- A press table consists of two UPN 65 channels in S355, back to back with a gap of 105 mm. Alone they are too weak in bending; four of these parts stiffen them, two to each channel.
- Datum: the table's middle, at half the channels' 65 mm height.
- Supports: pins 255 mm to either side.
- Load: up to 118 kN in the middle, 20 jobs a day for ten years. The two channels have a modulus of 35.4 cm³ together.
- Work up to 75 mm across must hang through the gap.
- Loose plates lie across the channels' tops and must bear on the channels only.
- Cross plates fill the gap 135 mm to either side, up to 20 mm above and below the datum. End pieces begin at 227 mm.
- 12,000 a year, for damp workshops.

The channels alone would see 59 kN x 255 mm / 35.4 cm³ = 425 MPa, past their yield of 355. Material helps most near the top and bottom edges, so each channel gets one rib at each edge, welded to its back.

The gap can spare 15 mm a side, which sets the thickness. In the middle each rib is 22 mm high. Four of them raise the modulus to 54.9 cm³ and bring the stress down to 274 MPa.

The moment falls toward the supports, so the rib tapers from 22 mm to 7 mm at 80 mm from the middle, and to 6 mm at its ends. These low tails pass the cross plates. The rib ends at 160 mm, where 37% of the peak moment is left, because fatigue starts at weld ends.

The straight edge sits 0.5 mm inside the channel's face, so the loose plates don't touch it. Cut flat from S355 plate, the taper costs no extra operation.

The part in FreeCAD (millimetres):

```python
"""Bed rib. Widens a flange toward the gap; it tapers with the bending moment, and its tails end where that is small. Origin at the middle of its straight edge"""

import FreeCAD as App
import Part
from FreeCAD import Vector

RIB_L = 320
RIB_T = 15
RIB_HEIGHTS = ((10, 22), (80, 7), (RIB_L / 2, 6))  # at each distance from the middle


def tips(solid):
    """The corners at both ends of an outline that lies along x."""
    return [
        e for e in solid.Edges
        if abs(abs(e.CenterOfMass.x) - RIB_L / 2) < 1e-4 and abs(e.CenterOfMass.z) < 1e-4
    ]


half = [(RIB_L / 2, 0), *reversed(RIB_HEIGHTS)]
points = [Vector(x, y, -RIB_T / 2) for x, y in half]
points += [Vector(-x, y, -RIB_T / 2) for x, y in reversed(half)]
outline = Part.Face(Part.makePolygon(points + points[:1]))
rib = outline.extrude(Vector(0, 0, RIB_T))
rib = rib.makeFillet(2, tips(rib))

result = rib
Part.show(result)
```
